When a pool cleaner is lifted out, the water in its hull must run out through the floor, yet in the pool the pump's suction must not draw water in that way. Design the valve that covers one group of drain slots from below. The floor is 3 mm thick and has three 3 mm holes in a line, 20 mm apart. Measured from the middle hole, four slots run from 8 to 36 mm behind that line, each 10 mm wide, centred 7 and 21 mm to either side. The pool floor is 14 mm below. About 100 mm of water stands over the slots at the start of draining. The part sits in chlorinated water, is fitted by hand, and is needed 40,000 times a year.

The valve has to yield to very little: 100 mm of water on 1,120 mm2 of slots is only 1.1 N. A plain rubber sheet that bends beside its fixing does this without a hinge. EPDM stands chlorinated water.

The sheet is 45 x 60 mm and laps the slots by 4 mm at the rear and at both sides, so suction pulls it flat against the floor. At 1.5 mm thick and a modulus of about 4 MPa, 1.1 N is far more than it needs to swing wide open. It takes up little of the 14 mm below the hull.

Three plugs are moulded on. Each has a 3 mm shank as long as the floor is thick and a 4.2 mm head that tapers to 2.4 mm; once through its hole from below, it holds without screws or glue. The head alone can't be pulled through: when it jams in the hole's lower edge, its tip reaches only 0.6 mm into the 3 mm floor, and fingers inside the hull find nothing to grip. So each head runs on into a tail 2.4 mm thick and 20 mm long, of which 17.6 mm then stands clear above the floor. It is pulled from inside the hull while that is still empty, and then cut off at the head. The part is pressed and cured in a simple mould, and the heads strip out because the rubber gives.

The model, in FreeCAD:

```python
"""Drain flap."""

import FreeCAD as App
import Part
from FreeCAD import Vector

WALL = 3
DRAIN_PLUGS = (-20, 0, 20)
TAIL_D, TAIL_LENGTH = 2.4, 20  # passes the 3 mm hole ahead of the plug's head


def block(x, y, z, r):
    """A rib, pad or pocket with corner radius r."""
    piece = Part.makeBox(x[1] - x[0], y[1] - y[0], abs(z[1] - z[0]), Vector(x[0], y[0], min(z)))
    corners = [e for e in piece.Edges if e.BoundBox.ZLength > abs(z[1] - z[0]) / 2]
    return piece.makeFillet(r, corners)


def rubber_plug(x, y, wall=WALL):
    """Pulled through a wall from below by its tail, which is then cut off at the head."""
    top = wall + 2.2
    stem = Part.makeCylinder(1.5, wall, Vector(x, y, 0))
    rim = Part.makeCylinder(2.1, 0.5, Vector(x, y, wall))
    head = Part.makeCone(2.1, TAIL_D / 2, top - wall - 0.5, Vector(x, y, wall + 0.5))
    tail = Part.makeCylinder(TAIL_D / 2, TAIL_LENGTH, Vector(x, y, top))
    return stem.multiFuse([rim, head, tail])


flap = block((-5, 40), (-30, 30), (0, -1.5), 4)
flap = flap.multiFuse([rubber_plug(0, dy) for dy in DRAIN_PLUGS]).removeSplitter()

result = flap
Part.show(result)
```
